Main side member of a small indoor robot truck; 1,000 a year. Datum: front axle centre, x rearward, y up, in mm.

- Front bearing housing: 12 mm spigot at (0, 0); M3 screws at (-6.7, 6.7) and (6.7, -6.7).
- Gear motor: 9 mm boss at (168, 0); M3 screws at (162, 10.5) and (174, 10.5).
- Cross brackets and deck supports: M4 screws at y = 10, x = 13, 83, 116 and 207.
- Nose plate: M4 screw at (-34, 0); its front face is at x = -45.
- Electrics tray: M4 screws at (64, -8) and (210, -8).
- The cab's side stands on the top edge, at y = 21.
- The floor is at y = -39.5; keep 15 mm clear of it.
- A switch between the two side members reaches x = 218 near axle height, and must not touch a wall first.
- Load: half of a 1.7 kg truck, plus collisions.

Every bolted neighbour meets a flat face, so a flat plate does the job. It is laser cut from 2 mm 5052-H32, deburred and anodised; all its holes come from one cut, which keeps axle, motor and brackets in line.

The top edge is fixed at y = 21. Making the plate symmetrical about the axles puts the lower edge at -21, which leaves 18.5 mm to the floor.

It runs from x = -43, just behind the nose plate's face, to x = 221. That is 3 mm past the switch, so the plate's end takes the wall. Both ends bulge 6 mm and have 10 mm corner radii, so no sharp corner meets furniture.

M4 screws get 4.5 mm holes and M3 screws 3.4 mm. The spigot and the motor boss have 0.4 mm of play, so the screws can go in without forcing. Two more M4 holes, at (-24, 10) and (125, 0), carry none of the listed neighbours.

CAD program (CadQuery, mm):

```python
"""Side plate. x along the truck from the front axle, y up from the axles."""

import cadquery as cq

T = 2
HOLE = 4.5  # M4 clearance
HOLE_M3 = 3.4
WHEELBASE = 168
TYRE_D = 79
AXLE_Z = TYRE_D / 2
SIDE_H = 42
SIDE_TOP = AXLE_Z + SIDE_H / 2
SIDE_FRONT = -43
SIDE_REAR = 221
NOSE_BULGE = 6
NOSE_CORNER_R = 10
NOSE_SCREW_X = -34
SPARE_X = 125
EAR = 11  # from a bracket's back to the holes in its ears
ROW_Z = SIDE_TOP - EAR
CAB_FRONT = -35
CAB_PITCH = 35
CAB_MID = 48
CAB_POSTS = (CAB_MID - CAB_PITCH, CAB_MID + CAB_PITCH)
DASH_SCREW_X = CAB_FRONT + EAR
DECK_POSTS = (116, 207)
MOTOR_BOSS_D = 9
MOTOR_HOLES = ((-6, 10.5), (6, 10.5))
PILOT_PLAY = 0.4
SPIGOT_D = 12
HOLDER_PCD, HOLDER_TURN = 19, 135
TRAY_Z = 20.5
TRAY_SCREWS = (64, 210)

half = SIDE_H / 2
front, rear = SIDE_FRONT + NOSE_BULGE, SIDE_REAR - NOSE_BULGE
screws = [(x, ROW_Z - AXLE_Z) for x in (DASH_SCREW_X, *CAB_POSTS, *DECK_POSTS)]
screws += [(NOSE_SCREW_X, 0), (SPARE_X, 0)]
screws += [(x, TRAY_Z + EAR - AXLE_Z) for x in TRAY_SCREWS]

plate = (
    cq.Workplane("XY")
    .moveTo(front, -half)
    .lineTo(rear, -half)
    .threePointArc((SIDE_REAR, 0), (rear, half))
    .lineTo(front, half)
    .threePointArc((SIDE_FRONT, 0), (front, -half))
    .close()
    .extrude(T)
    .edges("|Z")
    .fillet(NOSE_CORNER_R)
)
plate = (
    plate.faces(">Z")
    .workplane(origin=(0, 0, 0))
    .pushPoints(screws)
    .hole(HOLE)
    .pushPoints([(0, 0)])
    .hole(SPIGOT_D + PILOT_PLAY)
    .polarArray(HOLDER_PCD / 2, HOLDER_TURN, 360, 2)
    .hole(HOLE_M3)
    .pushPoints([(WHEELBASE, 0)])
    .hole(MOTOR_BOSS_D + PILOT_PLAY)
    .pushPoints([(WHEELBASE + x, y) for x, y in MOTOR_HOLES])
    .hole(HOLE_M3)
)

result = plate
```
